Design the ring that closes each end of a soil-crumbling cage roller and joins its seven bars to a short axle.

- Axle: a 35 mm round stub on the ring's centre. A jig sets its line while it is fixed, so it needs a little play.
- Bars: 32 x 6 mm, equally spaced and askew by 3° to the roller's axis. In this ring's plane each bar's middle lies 103 mm out along a radius and 32 mm to one side of it. Its width is parallel to that radius.
- Load: up to 1,200 N on the bearing, when the ground loads this end of the roller, 45 mm outside the ring's middle plane and turning relative to the ring as the roller rolls.
- Soil that gets into the cage must be able to leave through the end.
- Two per roller, 800 a year; the same part fits both ends.

A solid disc would carry the axle but shut the soil in. I use a hoop with a hub and four spokes, all laser cut in one piece from 8 mm S235 plate.

The bearing stands outside the ring, so its load bends the spokes out of plane: 1,200 N × 45 mm = 54 Nm. If only two opposite spokes take it, each 18 mm wide spoke sees 27,000 / 192 mm³ = 141 MPa. With four spokes the load never rests on one alone as the roller turns.

The hub is 52 mm across with a 35.3 mm bore. The 0.3 mm of play lets the jig, and not the cut hole, set the axle's line before welding.

The hoop is 205 mm outside and 160 mm inside. Its seven notches are 7 mm wide and sit 32 mm to one side of their radii, to meet the skewed bars. They are about 10 mm deep and leave at least 11 mm of hoop beneath them.

CAD program (OpenSCAD, mm):

```openscad
/* End ring. */

$fn = 360;

PLATE = 8;
BARS = 7;
BAR_W = 32;
BAR_R = 103;
BAR_SKEW = 3;
RING_D = 205;
RING_BORE = 160;
RING_PITCH = 305;
NOTCH_W = 7;
SPOKE_W = 18;
SPOKE_TURN = -180 / BARS;
HUB_D = 52;
STUB_D = 35;
from_middle = 2 * RING_PITCH;
spoked = true;

module ring() {
    difference() {
        circle(d = RING_D);
        circle(d = RING_BORE);
    }
}

module spokes() {
    difference() {
        union() {
            for (turn = [SPOKE_TURN, SPOKE_TURN + 90])
                rotate(turn)
                    square([(RING_D + RING_BORE) / 2 - PLATE, SPOKE_W], center = true);
            circle(d = HUB_D);
        }
        circle(d = STUB_D + 2 * 0.15);
    }
}

module notch() {
    translate([BAR_R, from_middle * tan(BAR_SKEW)])
        square([BAR_W, NOTCH_W], center = true);
}

linear_extrude(height = PLATE, center = true)
    difference() {
        union() {
            ring();
            if (spoked) spokes();
        }
        for (i = [0 : BARS - 1])
            rotate(i * 360 / BARS) notch();
    }
```
